This non-return valve lets oil out of a small high-pressure pump cylinder and shuts when the ram draws back. It works 2,730 times a minute in oil up to 80 °C. Heights are above its seat.

- Seat: a flat, ground steel face around a 7 mm bore.
- Chamber: 9.4 mm in diameter, with the outlet at its side.
- Above: a plug with a well 7 mm wide, whose floor is 5.6 mm up. The floor is to limit the lift to 0.8 mm.
- Closing spring: 0.7 mm wire, 6.5 mm outside, 5.1 mm inside, standing in the well. It needs 4.4 mm of length when the valve is shut, to give 16 N.
- The ram's own spring, 4.4 mm outside, pushes on the underside with up to 9.6 N.
- Back pressure: up to 565 bar.
- Peak flow: 16 cm³/s.
- Quantity: three per tool, 9,000 a year.

A flat disc suits a flat seat and needs no exact centring. Mine is 8.8 mm across, so it overlaps the bore by 0.9 mm all round. The gap to the chamber wall is 8.6 mm², and 16 cm³/s passes it at under 2 m/s.

The disc is 1.2 mm thick, which leaves the spring its 4.4 mm. Shut, it holds 56.5 MPa over a 7 mm circle. Taken as a plain supported plate it would see 1.24 x 56.5 x (3.5 / 1.2)² = 600 MPa, and the stem on its back stiffens it further.

That stem is 4.6 mm thick, inside the 5.1 mm spring, and guides it. It ends 4.8 mm above the seat, so it meets the well's floor after 0.8 mm.

The underside stays plain, as the ram's spring stands there. Bearing steel 100Cr6 at 58 HRC resists the hammering. The valve is turned, hardened and ground flat on the seating face only.

CAD program (CadQuery, mm):

```python
"""Delivery valve. The stem guides the spring and limits the lift."""

import cadquery as cq

SEAT_R = 19.5
CHAMBER_TOP = 22.6
POPPET_D = 8.8
POPPET_T = 1.2
POPPET_STEM_D = 4.6
POPPET_LIFT = 0.8
PLUG_CONE = 0.4
PLUG_WELL = (7, 2.9)
PLUG_R = CHAMBER_TOP - PLUG_CONE

valve = (
    cq.Workplane("XY")
    .circle(POPPET_D / 2)
    .extrude(POPPET_T)
    .faces(">Z")
    .workplane()
    .circle(POPPET_STEM_D / 2)
    .extrude(PLUG_R + PLUG_WELL[1] - SEAT_R - POPPET_LIFT - POPPET_T)
)

result = valve
```
